A hood encloses the upper front of a wafer grinder on three sides. From the machine's middle, front face and floor, its outer faces are at x ±550 and y 0 mm, between a skirt ending at z 655 mm, a rear hood starting at y 740.5 mm and a roof flush at z 1955 mm. A 770 x 405 mm door, centred at z 1177.5 mm, slides up 325 mm, 4 mm behind the front face. The front also carries its hook (x −328, z 1394 mm), its lock (x 476.5, z 976 mm), a 22 mm USB socket (x 460, z 1340 mm) and a console on M5 studs (x ±140, z 1445 and 1765 mm), with cables at x 200, z 1755 mm. Each side takes a 435 x 690 mm pane (y 370, z 1350 mm) and two 70 x 60 mm screw pockets (y 100 and 640, z 695 mm); the right one holds a signal tower (y 95, z 1872 mm), the left one an M5 earth stud (y 490, z 745 mm). Yearly need: 40.

Three walls with many openings, 40 times a year, suit laser-cut and bent sheet: no press tool is needed, and all the large openings are cut in one pass. The blank is about 2.6 x 1.3 m. I use 2 mm DC01, welded to its roof and then powder-coated; the bare hood weighs about 41 kg.

It is 1299 mm high, which leaves 1 mm over the skirt. At the rear both walls end in a 25 mm lip, as a free edge that tall would be limp.

The loading opening is 725 x 365 mm, so the shut door laps it by 22.5 mm at the sides and 20 mm above and below. The side windows, 395 x 650 mm, leave 20 mm of wall over each pane's edge.

The hook's two M3 threads are cut in the sheet itself. The door passes 2 mm behind the wall, and an ordinary M3 nut is 2.4 mm high. The tower has room behind it, so it gets clinch nuts. The raised door reaches z 1705 mm and passes just as close behind the console's two lower studs, so the console hangs on pressed studs, whose heads lie flush in the sheet.

Cut edges are broken 0.3 mm for the operator's hands.

CAD program (CadQuery, mm):

```python
"""Front hood. Built in the machine's coordinates, then lowered 656 mm: in the result z = 0 is the hood's lower edge, not the floor."""

import cadquery as cq


def pm(half, about=0):
    return about - half, about + half


def grid(xs, ys):
    """Every point with one of these x and y."""
    return [(x, y) for x in xs for y in ys]


CLEAR = {3: 3.4, 4: 4.5, 5: 5.5, 6: 6.6, 8: 9, 10: 11, 12: 13.5, 16: 17.5}
PANEL_HOLE = 22.3  # IEC 60947-5-1 control devices
STUD = 5
CLINCH_HOLE = {3: 4.2, 4: 5.4, 5: 6.4}  # self-clinching nuts, behind a sheet
WIDTH, DEPTH, HEIGHT = 1100, 1480, 1955
SIDE, SEAM, SEAM_GAP = WIDTH / 2, DEPTH / 2, 1
DECK = 655  # the hoods stand on the frame here
SHEET, BEND = 2, 2
EDGE_BREAK = 0.3  # on cut and sawn edges that a hand meets; they are broken by hand before the coat
HOOD_FOOT = DECK + SEAM_GAP
HOOD_LIP = 25
POCKET_W, POCKET_H, POCKET_SILL = 70, 60, 10
POCKET_Y = pm(270, SEAM / 2)
WINDOW_W, WINDOW_H, WINDOW_Z, WINDOW_R = 395, 650, 1350, 15
OPENING_W, OPENING_H, OPENING_Z, OPENING_R = 725, 365, 1177.5, 28
CATCH_X = -328
HOOK_Z = 1394
HOOK_SCREWS = grid(pm(16), [0])
USB_AT = (460, 0, 1340)
SWITCH_X = 476.5
SWITCH_TOP = 965
SWITCH_PLATE_SCREWS = grid((*pm(10, -45.5), *pm(10, 45.5)), [976 - SWITCH_TOP])
TOWER_AT = (SIDE, 95, 1872)
TOWER_SCREWS = grid(pm(27), pm(27))
CONSOLE_Z = 1605
CONSOLE_STUDS, CONSOLE_ENTRY, GROMMET_HOLE = grid(pm(140), pm(160)), (200, 150), 40
FRONT_HOOD_EARTH = (-SIDE, 490, 745)

HOOD_H = HEIGHT - HOOD_FOOT
HOOD_D = SEAM - SEAM_GAP / 2


def drill(body, plane, origin, points, d):
    """Round holes through one sheet, from the workplane against its normal."""
    holes = cq.Workplane(plane, origin=origin).pushPoints(points).circle(d / 2).extrude(-SHEET)
    return body.cut(holes)


def is_rim(edge):
    """The rims of the sheet's outline and cut-outs; round holes, bend lines and edges across the sheet are left out."""
    bend_line = edge.Length() > HOOD_H - 1 and abs(edge.Center().x) > SIDE - HOOD_LIP + 1
    return edge.Length() > 1.25 * SHEET and not edge.IsClosed() and not bend_line


deburred = True

# the folded sheet: front, two sides and the lips at the seam
upright = (True, False, False)
inside = (
    cq.Workplane("XY", origin=(0, SHEET, HOOD_FOOT))
    .box(WIDTH - 2 * SHEET, HOOD_D - 2 * SHEET, HOOD_H, centered=upright)
    .edges("|Z")
    .fillet(BEND)
)
between_lips = cq.Workplane("XY", origin=(0, SEAM / 2, HOOD_FOOT)).box(
    WIDTH - 2 * HOOD_LIP, SEAM, HOOD_H, centered=upright
)
hood = (
    cq.Workplane("XY", origin=(0, 0, HOOD_FOOT))
    .box(WIDTH, HOOD_D, HOOD_H, centered=upright)
    .edges("|Z")
    .fillet(BEND + SHEET)
    .cut(inside)
    .cut(between_lips)
)

# openings in the front and through both sides
front_opening = (
    cq.Workplane("XY")
    .box(OPENING_W, 4 * SHEET, OPENING_H)
    .edges("|Y")
    .fillet(OPENING_R)
    .translate((0, 0, OPENING_Z))
)
windows = (
    cq.Workplane("XY")
    .box(2 * WIDTH, WINDOW_W, WINDOW_H)
    .edges("|X")
    .fillet(WINDOW_R)
    .translate((0, SEAM / 2, WINDOW_Z))
)
pockets = (
    cq.Workplane("XY", origin=(0, 0, DECK + POCKET_SILL + POCKET_H / 2))
    .pushPoints([(0, y) for y in POCKET_Y])
    .box(2 * WIDTH, POCKET_W, POCKET_H)
)
hood = hood.cut(front_opening).cut(windows).cut(pockets)

# round holes
hood = drill(hood, "XZ", USB_AT, [(0, 0)], PANEL_HOLE)
hood = drill(hood, "XZ", (0, 0, CONSOLE_Z), [CONSOLE_ENTRY], GROMMET_HOLE)
hood = drill(hood, "XZ", (SWITCH_X, 0, SWITCH_TOP), SWITCH_PLATE_SCREWS, CLEAR[3])
hood = drill(hood, "XZ", (CATCH_X, 0, HOOK_Z), HOOK_SCREWS, 3)  # tapped M3: the door passes too close behind for nuts
hood = drill(hood, "YZ", TOWER_AT, TOWER_SCREWS, CLINCH_HOLE[4])
hood = drill(hood, "YZ", (SHEET - SIDE, 0, 0), [FRONT_HOOD_EARTH[1:]], STUD)
hood = drill(hood, "YZ", TOWER_AT, [(0, 0)], 14)
hood = drill(hood, "XZ", (0, 0, CONSOLE_Z), CONSOLE_STUDS, STUD)

if deburred:
    hood = hood.edges().filter(is_rim).chamfer(EDGE_BREAK)

result = hood.translate((0, 0, -HOOD_FOOT))
```
